A drill chuck's key needs a cross handle for one hand.

- It sits square across the end of a 10.5 mm round shank of case-hardening steel, in a round saddle of 5.5 mm diameter, 1 mm deep, and is fixed there for good.
- The hand must reach 6 N m with no more than 130 N on one arm.
- Overall length: up to 90 mm, to suit a pocket or drawer.
- It is handled with oily fingers, dropped and knocked.
- It is hardened and finished together with the shank.
- 30,000 a year.

The saddle sets the diameter, so 5.5 mm drawn wire needs only straightening, cutting and a 0.5 mm chamfer at each end to take off the sharp edge. 16MnCr5 matches the shank, welds to it and hardens with it.

The bar is 80 mm long, with arms of 54 and 26 mm. At the end of the long arm, 6 N m takes 6 / 0.054 = 111 N. Equal arms of 40 mm would take 150 N, over the limit.

Bending is worst where the long arm leaves the shank, 48.75 mm from the hand: 111 × 48.75 / (π × 5.5³ / 32) = 330 MPa, which the hardened steel carries. The round bar has no holes or flats to weaken that section.

The model, in build123d:

```python
"""Key bar."""

from build123d import *

LEAD_IN = 0.5
BAR_D, BAR_LONG, BAR_SHORT = 5.5, 54, 26

with BuildPart() as bar:
    with BuildSketch(Plane.XY.offset(-BAR_LONG)):
        Circle(BAR_D / 2)
    extrude(amount=BAR_LONG + BAR_SHORT)
    chamfer(bar.edges().filter_by(GeomType.CIRCLE), LEAD_IN)

result = bar.part
```
